This little shaft carries the glass disc of an optical encoder at 3,500 rpm. Measure from the front face of its front bearing, positive toward the disc.

Two 6 x 15 x 5 bearings sit at 0–5 and 9–14. The rear one's outer ring is held by a retaining ring at 14–15, whose lugs leave only a 7.9 mm circle free. A wave spring, 0.6 high when fitted, presses on the front bearing's inner ring with 10 N and is held by a 6 x 0.7 circlip. A coupling hub, bore 6, clamps at -11 to -3.

The disc is 36 x 1 with a 10 mm bore; its seat is at 19.5, and it is centred by eye on the running shaft, then bonded. The fixed hub round the bearings ends at 17. The reading head stays outside radius 10, and a circuit board lies at 24. Damp can condense inside. 3,000 a year.

Bearing seats this small should not depend on plating, and damp rules out bare carbon steel. Stainless 303 turns well, and two set-ups from bar finish the piece.

The front part is 5.98 across from -11 to 14, so the coupling, circlip, spring and both bearings share one diameter. The circlip groove places the spring at its 0.6 mm height.

Behind the rear bearing the shoulder is 7.4 across, which turns 0.25 mm clear of the retaining ring's lugs. Its corner is left square, because a chamfer would take away much of the 0.7 mm face that the bearing's inner ring rests on.

The disc sits on a table 18 across and 2 thick. That clears the fixed hub by 0.5 and the reading head by 1. The spigot through the disc is 9.8, so the disc can be shifted by 0.1 each way to centre its track. The shaft ends 2.5 mm short of the board.

The model, in FreeCAD:

```python
"""Encoder shaft.

z runs toward the disc, and the front face of the front bearing, the brief's zero, is at z = 282.
"""

import FreeCAD as App
import Part
from FreeCAD import Vector

LEAD = 0.5  # lead-in chamfer
SLIDE_PLAY = 0.02
CIRCLIP = {6: (5.7, 0.7, 0.9), 15: (14.3, 1, 1.3), 17: (16.2, 1, 1.3)}  # DIN 471: groove, thickness, groove width; the widths are those of stock blades
ENCODER_BEARING = (6, 15, 5)  # 696
ENCODER_BEARING_Z = 282
BEARING_SPACER_L = 4
ENCODER_SEAT_END_Z = ENCODER_BEARING_Z + 2 * ENCODER_BEARING[2] + BEARING_SPACER_L
ENCODER_WAVE = dict(bore=6.2, outside=8.6, t=0.1, gap=0.6, preload=0.2)  # 1 high when free; it loads the bearings back to back, and their rings are bonded so
ENCODER_SHAFT_Z, ENCODER_SHOULDER_D, TABLE_D, TABLE_T = 271, 7.4, 18, 2  # the shoulder turns clear of the retaining ring's lugs
CODE_DISC_Z = 301.5
CODE_DISC_BORE = 10
CODE_DISC_T = 1
CODE_DISC_PLAY = 0.2


def section(contour):
    """The half section of a round piece, from (radius, z) points."""
    points = [Vector(r, 0, z) for r, z in contour]
    return Part.Face(Part.makePolygon(points + points[:1]))


def ring_section(bore, outside, z0, z1):
    return section([(bore / 2, z0), (outside / 2, z0), (outside / 2, z1), (bore / 2, z1)])


def circlip_groove(clip, face_z, way):
    """(root diameter, from z, to z) of the groove whose circlip bears on face_z."""
    root, thickness, width = clip
    far = face_z + way * thickness
    return (root, *sorted((far, far - way * width)))


def stepped(d, z, end_z):
    """The contour of a shaft step from z to end_z, with a lead-in at z."""
    way = 1 if end_z > z else -1
    return [(d / 2 - LEAD, z), (d / 2, z + way * LEAD), (d / 2, end_z)]


ENCODER_SHAFT_END_Z = CODE_DISC_Z + CODE_DISC_T + 1
ENCODER_SHAFT_FRONT = [
    *stepped(ENCODER_BEARING[0] - SLIDE_PLAY, ENCODER_SHAFT_Z, ENCODER_SEAT_END_Z),
    (ENCODER_SHOULDER_D / 2, ENCODER_SEAT_END_Z), (ENCODER_SHOULDER_D / 2, CODE_DISC_Z - TABLE_T),  # square, so that the bearing has its whole face
    *stepped(TABLE_D, CODE_DISC_Z - TABLE_T, CODE_DISC_Z),
]
ENCODER_SHAFT_REAR = stepped(CODE_DISC_BORE - CODE_DISC_PLAY, ENCODER_SHAFT_END_Z, CODE_DISC_Z)
ENCODER_WAVE_Z = ENCODER_BEARING_Z - ENCODER_WAVE["gap"]
ENCODER_SHAFT_GROOVE = circlip_groove(CIRCLIP[6], ENCODER_WAVE_Z, -1)

axis = (Vector(0, 0, 0), Vector(0, 0, 1), 360)
shaft = section([
    *ENCODER_SHAFT_FRONT, *ENCODER_SHAFT_REAR[::-1],
    (0, ENCODER_SHAFT_END_Z), (0, ENCODER_SHAFT_Z),
]).revolve(*axis)
groove = ring_section(ENCODER_SHAFT_GROOVE[0], TABLE_D, *ENCODER_SHAFT_GROOVE[1:]).revolve(*axis)

result = shaft.cut(groove)
Part.show(result)
```
